Design the hard end of a removable left wing panel, where soft foam meets the fuselage joint; it is handled at every flight, in strong sun. The wing's root section is 214 mm long and 30 thick, and the foam behind the joint can be shaped to suit over a depth of 15 mm. From the leading edge and chord plane, a 13 mm spar passes at 62 aft and 8 up, a 9 mm spar at 135 aft and 6 up, and two electrical plugs, 24 x 8 and 13 x 6 mm, sit at 103 and 80 aft, both 6.5 up. The fuselage side offers a socket 10.5 deep, tapering from 10.5 x 4.7 mm at its mouth to 10.25 x 4.45 at its bottom, at 35 aft on the chord plane, with an M3 thumb screw entering from below 5 mm inboard of the joint. That lock must hold 49 N, the whole aircraft hanging from the wing. The aircraft is balanced at 55 mm behind the leading edge, and the top should show where. Yearly need: 3,000.

Foam cannot hold a screw or keep plugs in line, so the joint face becomes a shallow plastic cup glued over the foam. ASA stands sunlight, and at 3,000 a year an injection mould gives collars, windows and tongue in one shot.

The cup is 13.2 mm deep with 1.2 mm walls, and covers the front 92% of the chord. Collars 5.7 mm high rise from its floor round both spars and both plugs, giving glue more length than the bare wall would. Bores are 0.25 mm over the spars.

A tongue, 10 x 4.2 mm at its tip, stands 9.5 mm out of the face into the fuselage's socket. It is drilled 4 mm for a brass M3 insert, since threads in the plastic would wear with daily use. Beside that hole 6 x 4.2 = 25 mm² remains, so 49 N gives 2 MPa there. The floor that the tongue stands on bears more: taken as a round plate, held at its rim and three times as wide as the tongue, it sees 0.7 x 49 / 1.2² = 24 MPa in bending. ASA yields near 45 MPa, and near 30 when hot in the sun, so the lock holds, but the floor is its weak spot. A low ridge across the top, 55 mm behind the leading edge, is a mark for balancing.

CAD program (CadQuery, mm):

```python
"""Left wing rib.

x runs outboard from the aircraft's middle, with the joint at 102.5; y runs aft from the leading edge, z up from the chord plane.
"""

import math
import cadquery as cq

PLASTIC_DRAFT, CORNER = 0.8, 0.5
MOULDED_PLAY = 0.25
TRAILING_EDGE = 3  # the thinnest foam that fills
CAMBER = 0.29  # of the thickness
WING_JOINT, RIB_W, RIB_WALL, JOINT_GAP = 102.5, 13.3, 1.2, 0.1
WING_ROOT = (WING_JOINT + RIB_W, 0, 214, 30)
OUTER_RIB_END = 0.92
BALANCE_MARK, MARK_HIGH = (54.5, 56), 0.4  # y, y of a ridge across the top of the ribs
MAIN_TUBE, REAR_TUBE = (62, 8), (135, 6)  # y, z
MAIN_SLEEVE_D = 13
REAR_SLEEVE_D = 9
SLEEVES = ((MAIN_TUBE, MAIN_SLEEVE_D), (REAR_TUBE, REAR_SLEEVE_D))
COLLAR_L = 7
COLLAR_WALL = 1.2
WING_LOCK, WING_LOCK_TOP = (97.5, 35), 7  # x, y of the thumb screw; how far its hole ends above the chord
PLUG_Z, ROOT_POWER, ROOT_SIGNAL = 6.5, (103, (24, 8, 10)), (80, (13, 6, 10))  # y and size: an MPX six-pin connector, and four shrouded pins at 2.54
LOCK_TONGUE = (10, 4.2, 9.5)
INSERT_D = 4


def lean(angle):
    return math.tan(math.radians(angle))


def grown(outline, by):
    """A polygon with each side moved outward."""
    pairs = list(zip(outline, outline[1:] + outline[:1]))
    turn = math.copysign(1, sum(a[0] * b[1] - b[0] * a[1] for a, b in pairs))
    sides = [cq.Vector(b[1] - a[1], a[0] - b[0]).normalized() * turn for a, b in pairs]
    moved = [cq.Vector(*p) + (m + n) * (by / (1 + m.dot(n))) for p, m, n in zip(outline, sides[-1:] + sides, sides)]
    return [(p.x, p.y) for p in moved]


def prism(outline, narrow, wide):
    """An outline in y and z, true at x = narrow and opening with draft toward wide."""
    more = abs(wide - narrow) * lean(PLASTIC_DRAFT)
    ends = [cq.Wire.makePolygon([cq.Vector(x, *p) for p in grown(outline, by)], close=True)
            for x, by in ((narrow, 0), (wide, more))]
    return cq.Solid.makeLoft(ends, True)


def oblong(a0, a1, b0, b1):
    return [(a0, b0), (a1, b0), (a1, b1), (a0, b1)]


def foil_point(u, chord, thick, camber, side):
    """Distance from the nose and height of a NACA four-digit section's upper (1) or lower (-1) skin; u is the root of the chord's share."""
    s = u * u
    half = 5 * (thick - 0.35 * TRAILING_EDGE) * (0.2969 * u - 0.126 * s - 0.3516 * s ** 2 + 0.2843 * s ** 3 - 0.1036 * s ** 4)
    middle = camber * thick * (1 - ((s - 0.4) / (0.4 if s < 0.4 else 0.6)) ** 2)
    nose_draft = 0.08 * thick * (u - s)
    return cq.Vector(chord * s + nose_draft, middle + side * (half + s * TRAILING_EDGE / 2))


def panel_section(row, camber, inset=0.0, end=1.0):
    """The section's outline, moved in by inset and cut off at the share end."""
    x, front, rear, thick = row
    skins = []
    for side in (1, -1):
        points, first = [cq.Vector(x, front + 1.25 * inset, 0)], 0.03 * inset
        for k in range(1, 15):
            u = first + (math.sqrt(end) - first) * k / 14
            p, ahead = (foil_point(v, rear - front, thick, camber, side) for v in (u, u + 1e-4))
            way = (ahead - p).normalized()
            points.append(cq.Vector(x, front + p.x + inset * side * way.y * (k < 14), p.y - inset * side * way.x))
        skins.append(cq.Edge.makeSpline(points, parameters=[float(k) for k in range(15)]))
    upper, lower = skins
    return cq.Wire.assembleEdges([upper, cq.Edge.makeLine(upper.endPoint(), lower.endPoint()), lower])


def skin(row, camber, y, side):
    """Height of a panel's upper or lower skin."""
    return foil_point(math.sqrt((y - row[1]) / (row[2] - row[1])), row[2] - row[1], row[3], camber, side).y


def root_form(root, camber, x0, x1, inset, end, draft=0.0):
    """A slice of a panel's root; it shrinks with draft from x0 to x1."""
    insets = (inset, inset + abs(x1 - x0) * lean(draft))
    sections = [panel_section((x, *root[1:]), camber, i, end - (i - inset) / (root[2] - root[1]))
                for x, i in zip((x0, x1), insets)]
    return cq.Solid.makeLoft(sections, True)


def lock_tongue(joint, y):
    """A panel's tongue, which stands inboard from the joint's face and takes a brass insert"""
    wide, high, length = LOCK_TONGUE
    outline = oblong(y - wide / 2, y + wide / 2, -high / 2, high / 2)
    return cq.Workplane(obj=prism(outline, joint - length, joint)).faces("<X").edges().chamfer(0.6)


def rib_mark(root, camber, span, joint, rim):
    """A low ridge across a rib's upper face."""
    side = [(y, skin(root, camber, y, 1) + high) for ys, high in ((span, MARK_HIGH - 0.2), (span[::-1], -0.6)) for y in ys]
    return prism(side, joint, rim)


def make_left_wing_rib():
    """A cup that is glued over the foam key."""
    joint, rim = WING_JOINT + JOINT_GAP, WING_JOINT + RIB_W
    floor, collar = joint + RIB_WALL, WING_JOINT + COLLAR_L

    rib = cq.Workplane(obj=root_form(WING_ROOT, CAMBER, rim, joint, 0, OUTER_RIB_END, PLASTIC_DRAFT))
    rib = rib.union(cq.Workplane(obj=rib_mark(WING_ROOT, CAMBER, BALANCE_MARK, joint, rim)))
    room = root_form(WING_ROOT, CAMBER, rim + 1, floor, RIB_WALL, OUTER_RIB_END - RIB_WALL / WING_ROOT[2], PLASTIC_DRAFT)
    rib = rib.cut(cq.Workplane(obj=room).faces("<X").edges().fillet(CORNER))

    for tube, d in SLEEVES:
        bore = (d + MOULDED_PLAY) / 2
        rib = rib.union(
            cq.Workplane("YZ", origin=(floor, *tube))
            .circle(bore + COLLAR_WALL)
            .extrude(collar - floor, taper=PLASTIC_DRAFT)
        )
        start, out = cq.Vector(joint, *tube), cq.Vector(1, 0, 0)
        hole = cq.Solid.makeCone(bore, bore + (rim - joint) * lean(PLASTIC_DRAFT), rim - joint, start, out)
        lead_in = cq.Solid.makeCone(d / 2 + 0.6, d / 2, 0.6, start, out)
        rib = rib.cut(cq.Workplane(obj=hole)).cut(cq.Workplane(obj=lead_in))

    for y, (wide, high, _) in (ROOT_POWER, ROOT_SIGNAL):
        window = oblong(y - wide / 2, y + wide / 2, PLUG_Z - high / 2, PLUG_Z + high / 2)
        rib = rib.union(cq.Workplane(obj=prism(grown(window, COLLAR_WALL + 0.1), collar, floor)))
        rib = rib.cut(cq.Workplane(obj=prism(grown(window, MOULDED_PLAY / 2), joint, rim)))

    rib = rib.union(lock_tongue(joint, WING_LOCK[1]))
    insert_hole = cq.Workplane("XY", origin=(*WING_LOCK, -15)).circle(INSERT_D / 2).extrude(WING_LOCK_TOP + 15)
    return rib.cut(insert_hole)


result = make_left_wing_rib()
```
